- Roll control flap on the right wing of a camera aeroplane; turns ±20°. Outdoors.
- Datum, mm: x outboard from the aeroplane's centre; c aft from the hinge line; h up from the wing's flat underside.
- Gap in the wing: x 565–856. The wing's front wall slopes 13° forward below the hinge.
- The flap continues the wing's section: top at h 15.7 over the hinge line, straight to 3.2 at the trailing edge, c 54.
- Hinge line at h 13.3. Three hinge pins, Ø2.5, enter the flap at x 585, 700 and 842 and end 21.5 from the hinge line.
- Control horn below and back plate above, both 14 × 14, at x 717, c 9–23. They clamp 7 of the flap; the horn's seat is at h 2.4. Two bosses Ø4.7 join them at c 17, 8.8 apart.
- Air load at 80 km/h: 0.08 N m about the hinge.
- 3,000 a year.

With the hinge close under the top skin, the flap's lower front edge swings forward when it goes down. Its front face therefore slopes back by 13°. With the wing's own 13° that opens 26°, so 6° remain at full travel.

Bead foam keeps the flap light. It is 288 mm long, which leaves 1.5 mm at each end. The tool parts at the hinge edge, and the core and cavity form the seats for horn and back plate. Those seats are 14.4 mm square and leave exactly 7 mm of foam between them, with two 4.9 mm holes for the bosses. The pull of the linkage then spreads over both plates.

The hinge holes cross the tool's draw, so they are drilled in a jig, 2.6 mm wide, and end 23 mm from the hinge line. That is 21.6 mm deep from the front face. They slant down by 21°. At the pins' ends the flap is about 11 mm thick, and this slant brings them to the middle of it.

CAD program (FreeCAD, mm):

```python
"""Starboard aileron, in its place on the aeroplane. From the brief's datum: X = -x, Y = 463 + c, Z = 222 + h."""

import math
import FreeCAD as App
import Part
from FreeCAD import Vector

GLUE = 0.1  # bond line round what is let into foam
WING_Y = 305
WING_Z = 222
CHORD = 212
EDGE = 3.2
RAMP_S, RAMP_H = 146, 18.5  # behind this station the upper face is plane
RAMP = (RAMP_H - EDGE) / (CHORD - RAMP_S)
AILERON_S, AILERON_X, AILERON_HORN_X = 158, (565, 856), 717
HINGE_GAP = 1.4
END_GAP = 1.5
HINGE_SUNK = 2.4
HINGE_DRILL = (2.6, 23)
AILERON_HINGES, AILERON_DIP = (585, 700, 842), 21  # places, and the shanks' slant into the foam
AILERON_THROW, BEVEL_SPARE = 20, 3
HORN_BASE = (9, 23)
HORN_W = 14
HORN_SCREW = (17, 4.4)
BACK_BOSS = 4.7
SANDWICH = 7
AILERON_SUNK = 2.4


def wing_height(s):
    """Height of the upper face."""
    return EDGE + (CHORD - s) * RAMP


def middle(pair):
    return sum(pair) / 2


def length(pair):
    return pair[1] - pair[0]


AILERON_BEVEL = AILERON_THROW / 2 + BEVEL_SPARE
AILERON_H = wing_height(AILERON_S)
HINGE_Y, HINGE_Z = WING_Y + AILERON_S, WING_Z + AILERON_H - HINGE_SUNK


def drilled(points, direction, d, depth):
    """Blind holes from each point along the direction."""
    return [Part.makeCylinder(d / 2, depth + 2, point - direction * 2, direction) for point in points]


def horn_seats():
    """Flat seats for horn and back plate, and the two holes between them."""
    horn_z = WING_Z + AILERON_SUNK
    back_z = horn_z + SANDWICH
    long, wide = length(HORN_BASE) + 0.4, HORN_W + 0.4
    x, y = AILERON_HORN_X - wide / 2, HINGE_Y + middle(HORN_BASE) - long / 2
    seats = [Part.makeBox(wide, long, 7, Vector(x, y, z)) for z in (horn_z - 7, back_z)]
    holes = [Part.makeCylinder(BACK_BOSS / 2 + GLUE, SANDWICH + 2,
                               Vector(AILERON_HORN_X + side * HORN_SCREW[1], HINGE_Y + HORN_SCREW[0], horn_z - 1))
             for side in (1, -1)]
    return seats + holes


def aileron_section():
    """The aileron's section, as (Y, Z)."""
    front = AILERON_S + HINGE_GAP / 2
    top, lean = wing_height(front), math.tan(math.radians(AILERON_BEVEL))
    points = [(front, top), (front + top * lean, 0), (CHORD, 0), (CHORD, EDGE)]
    return [(WING_Y + s, WING_Z + h) for s, h in points]


def aileron_blank():
    points = [Vector(AILERON_X[0] + END_GAP, y, z) for y, z in aileron_section()]
    profile = Part.Face(Part.makePolygon(points + points[:1]))
    aileron = profile.extrude(Vector(length(AILERON_X) - 2 * END_GAP, 0, 0))
    return aileron.cut(horn_seats())


def make_port_aileron():
    dip = math.radians(AILERON_DIP)
    knuckles = [Vector(x, HINGE_Y, HINGE_Z) for x in AILERON_HINGES]
    return aileron_blank().cut(drilled(knuckles, Vector(0, math.cos(dip), -math.sin(dip)), *HINGE_DRILL))


piece = make_port_aileron()

result = piece.mirror(Vector(0, 0, 0), Vector(1, 0, 0))
Part.show(result)
```
